A linear module's carriage is pulled by a cut length of HTD 5M belt, 35 mm wide, with teeth 3.0 mm wide and 2.05 mm high on a 1.7 mm back, and each belt end needs a clamp that presses it up against the flat roof of a tunnel in the carriage. Four M4 screws come down through the roof, 44 mm apart across and 20 mm along, centred 55 mm from the carriage's middle, and reach 9.3 mm below it; the tunnel is 53 mm wide, with 1 mm radii where its sides meet the roof, its mouth is 76 mm from the middle, and the returning belt runs 23.9 mm under the roof. Each clamp must hold 1,100 N, which is 550 N of set tension and 549 N of peak thrust, in dry air at 10 to 40 °C; 800 are needed a year.

Friction alone shouldn't hold 1,100 N on a smooth belt back, so the clamp grips the teeth. Eight grooves at 5 mm pitch share the pull: 1,100/8 = 138 N a tooth, or 3.9 N per mm of belt width. That makes the block 40 mm long.

I mill it from 6061-T6 flat bar. The grooves are half round at the bottom, so a 3 mm ball mill cuts them. They are as wide as the teeth, which leaves no play, and 2.15 mm deep, so the tips don't touch bottom before the back is gripped.

Along each side a land stands 1.5 mm above the crests and seats on the carriage. The belt's 1.7 mm back is therefore squeezed by 0.2 mm, however hard the screws are tightened. The lands are 36 mm apart and keep the belt in the middle.

The M4 threads run through the lands and the full 9.5 mm of height, so the screws engage over their whole reach. At 52 mm wide, the clamp has 0.5 mm to spare on each side of the tunnel. The 0.5 mm bevels on the lands just clear the radii under the roof while the clamp sits in the middle; 0.25 mm to one side, which is as far as the screws' 4.5 mm holes in the roof let it go, an edge is held 0.03 mm off the roof, which still leaves the belt's back squeezed.

The model, in build123d:

```python
"""Belt clamp. The crests between its grooves are z = 0, and its side lands keep the belt in the middle."""

from build123d import *

CLAMP_W = 52
CLAMP_TEETH = 8
CLAMP_T = 8
CLAMP_HOLES = (44, 20)
HTD_5M = dict(pitch=5, line=0.57, tooth=(3.0, 2.05), groove=(3.2, 2.15), tip=0.45, back=1.7)
BELT_W = 35
CLAMP_GROOVE_L = BELT_W + 1
CLAMP_LAND, CLAMP_BEVEL = 1.5, 0.5  # a clamp's side lands seat on the carriage, with the belt's back 0.2 squeezed
DOWN = (0, 0, -1)
RIGHT = (1, 0, 0)
BACK = (0, 1, 0)
ON = (Align.CENTER, Align.CENTER, Align.MIN)
BOTH = (-1, 1)


def four(wide, long, u=0, v=0):
    """The corners of a rectangle about (u, v)."""
    return [(u + i * wide / 2, v + j * long / 2) for i in BOTH for j in BOTH]


def facing(point, way):
    """A place whose z points the given way."""
    return Plane(point, x_dir=BACK if way[0] else RIGHT, z_dir=way).location


def drill(points, way, d, depth):
    with Locations(*[facing(p, way) for p in points]):
        Cylinder(d / 2, depth, align=ON, mode=Mode.SUBTRACT)


pitch, wide, deep = HTD_5M["pitch"], HTD_5M["tooth"][0], HTD_5M["groove"][1]
with BuildPart() as groove:
    with BuildSketch(Plane.XY.offset(wide / 2 - deep)):
        SlotCenterToCenter(CLAMP_GROOVE_L, wide)
    extrude(amount=deep + CLAMP_LAND)
    with BuildSketch(Plane.XY.offset(wide / 2 - deep)):
        SlotCenterToCenter(CLAMP_GROOVE_L, wide)
        split(bisect_by=Plane.XZ)
    revolve(axis=Axis((0, 0, wide / 2 - deep), RIGHT), revolution_arc=180)
with BuildPart() as clamp:
    with BuildSketch(Plane.XY.offset(-CLAMP_T)):
        Rectangle(CLAMP_W, CLAMP_TEETH * pitch)
    extrude(amount=CLAMP_T + CLAMP_LAND)
    chamfer(clamp.edges().group_by(Axis.Z)[-1], CLAMP_BEVEL)
    Box(CLAMP_GROOVE_L, CLAMP_TEETH * pitch, CLAMP_LAND, align=ON, mode=Mode.SUBTRACT)
    with GridLocations(0, pitch, 1, CLAMP_TEETH):
        add(groove.part, mode=Mode.SUBTRACT)
    drill([(x, y, CLAMP_LAND) for x, y in four(*CLAMP_HOLES)], DOWN, 4, CLAMP_T + CLAMP_LAND)  # M4

result = clamp.part
```
